The service socket of a window cleaning robot opens into the underside, where spray, dirt and an under-pressure of up to 9 kPa reach it; this part closes it, and a technician takes it out with a fingernail. Measured from the socket's centre on the deck's face, the socket lies in a recess 21.5 x 7.2 mm and 1 mm deep, its mouth in the recess floor is 8.3 x 2.6 mm and 3.8 mm deep, with the contact tongue of a USB-C socket, 6.7 x 0.7 mm, in its middle, and a groove 4.2 mm wide and 1 mm deep runs out to 16.15 mm on one side. The glass is 14.6 mm below the deck, and 30,000 covers are needed a year.

It has to seal, hold itself and come out by hand, so I press it in silicone as one soft plug. The plug is 8.6 x 3.0 mm, which squeezes it by 0.3 mm in length and 0.4 mm in width in the socket's mouth. It goes in 2.5 mm, clear of the bottom. A solid plug strikes the socket's tongue and can't seat, so the end has a slot 7 x 0.8 mm and 2.5 mm deep, in the middle; that leaves 1.1 mm of silicone for the 0.95 mm on each side of the tongue, so it still grips. The under-pressure pulls on its end with only 26 mm² x 9 kPa, about 0.2 N.

A 1 mm plate, 21 x 6.7 mm, fills the recess flush with 0.25 mm of play all round. The tab lies in the groove and ends 15.75 mm from the centre. It is 1.1 mm thick and stands 0.6 mm proud of the deck, which leaves 0.5 mm under it for the nail.

The part in FreeCAD (millimetres):

```python
"""Port cover."""

import FreeCAD as App
import Part
from FreeCAD import Vector

PORT_L = 21.5
PORT_W = 7.2
PORT_TAB = 5.2


def block(x0, x1, y0, y1, z0, z1, r=0):
    """A block from z0 to z1, with corner radius r."""
    s = Part.makeBox(x1 - x0, y1 - y0, z1 - z0, Vector(x0, y0, z0))
    if r:
        upright = [e for e in s.Edges if abs(e.Vertexes[0].Z - e.Vertexes[1].Z) > 1e-6]
        s = s.makeFillet(r, upright)
    return s


def tab(x0, x1, w, z0, z1):
    """A flat lug along X with round ends centred at x0 and x1."""
    r = w / 2
    wire = Part.Wire([
        Part.LineSegment(Vector(x0, -r, z0), Vector(x1, -r, z0)).toShape(),
        Part.Arc(Vector(x1, -r, z0), Vector(x1 + r, 0, z0), Vector(x1, r, z0)).toShape(),
        Part.LineSegment(Vector(x1, r, z0), Vector(x0, r, z0)).toShape(),
        Part.Arc(Vector(x0, r, z0), Vector(x0 - r, 0, z0), Vector(x0, -r, z0)).toShape(),
    ])
    return Part.Face(wire).extrude(Vector(0, 0, z1 - z0))


def make_port_cover():
    plate = block(0.25 - PORT_L / 2, PORT_L / 2 - 0.25, 0.25 - PORT_W / 2, PORT_W / 2 - 0.25, 0, 1, 0.3)
    plug = block(-4.3, 4.3, -1.5, 1.5, 1, 3.5, 1.1)
    lug = tab(-PORT_L / 2 - PORT_TAB + 2, -PORT_L / 2 + 1, 3.6, -0.6, 0.5)
    # the slot takes the socket's contact tongue
    plug = plug.cut(block(-3.5, 3.5, -0.4, 0.4, 1, 3.5))
    return plate.multiFuse([plug, lug]).removeSplitter()


result = make_port_cover()
Part.show(result)
```
